A push rod turns a crossbar under a patient's wrist, and this part carries the motion from the crossbar's end out to a disc on the hinge. Measured from the hinge axis and the machine's middle, the crossbar is 5 mm thick, lies 30 to 35 mm behind the axis and 26 to 51 mm below it, and ends 45 mm out. The disc is 5 mm thick, with its inner face 61.2 mm out, and should be met straight below the axis, the joint centred 37 mm down. A fixed bracket between them fills a 24 mm radius about the axis. One arm may have to pass the full 12 N m of a patient's wrist about that axis. The crossbar and disc are held in a jig at their exact spacing, though cut lengths vary. Each machine has one on either side, 600 a year in all.

The arm must turn a corner round the bracket and resist twist. It is an L, laser cut in one piece from 10 mm S355 plate, so there is no weld at the corner.

The leg to the disc is 7 mm wide. If it takes all 12 N m as twist, the shear is 12,000 / (0.22 x 10 x 7²) = 111 MPa, equivalent to 193 MPa. Against 355 MPa yield that leaves a factor of 1.8; S235 would leave only 1.2. The leg along the machine is 5 mm wide and 10 mm high, and bends at about 144 MPa.

The inside corner has a 3 mm radius to ease the stress. The arm's top is 32 mm below the axis, 8 mm clear of the bracket.

Both ends are plain and lie in notches, where they can slide before welding. The jig alone then sets the width. The shape is symmetrical through its thickness, so turning it over gives the other side.

CAD program (build123d, mm):

```python
"""Yoke arm. Both ends lie in notches and can slide there, so the welding jig alone sets the yoke's width.

X is forward from the hinge axis and Y outward from the machine's middle; Z = 0 is the arm's underside, 42 below the axis.
"""

from math import radians, sin, tan
from build123d import *

BOX_W = 120
DISC_T = 5
THRUST_T = 1
END_PLAY = 0.2
YOKE_W, YOKE_T = 90, 5
YOKE_ARM_H = 10
YOKE_ROOT_W = 7
YOKE_CORNER_R = 3
CROSSBAR_BACK = 30
SIDE = BOX_W / 2
DRIVE_Y = SIDE + THRUST_T + END_PLAY


def rounded(corners, close=False):
    """A line through corners (x, y, radius), each rounded by its own radius."""
    points = [Vector(c[0], c[1]) for c in corners]
    spans = []
    for n, (point, corner) in enumerate(zip(points, corners)):
        if len(corner) < 3:
            spans.append((point,))
            continue
        back, on = (points[n - 1] - point).normalized(), (points[(n + 1) % len(points)] - point).normalized()
        half = radians(back.get_angle(on)) / 2
        reach, bulge = corner[2] / tan(half), corner[2] / sin(half) - corner[2]
        spans.append((point + back * reach, point + (back + on).normalized() * bulge, point + on * reach))
    edges = []
    for n, span in enumerate(spans):
        if len(span) == 3:
            edges.append(Edge.make_three_point_arc(*span))
        if close or n + 1 < len(spans):
            edges.append(Edge.make_line(span[-1], spans[(n + 1) % len(spans)][0]))
    return edges


def outline(corners):
    face = Face(Wire(rounded(corners, close=True)))
    return face if face.normal_at().Z > 0 else -face


out, root, tip, back = YOKE_W / 2, YOKE_ROOT_W / 2, DRIVE_Y + DISC_T, -CROSSBAR_BACK - YOKE_T
with BuildPart() as arm:
    with BuildSketch():
        add(outline([(root, tip), (-root, tip), (-root, out, YOKE_CORNER_R), (back, out), (back, out - YOKE_T), (root, out - YOKE_T, 2 * YOKE_CORNER_R)]))
    extrude(amount=YOKE_ARM_H)

result = arm.part
```
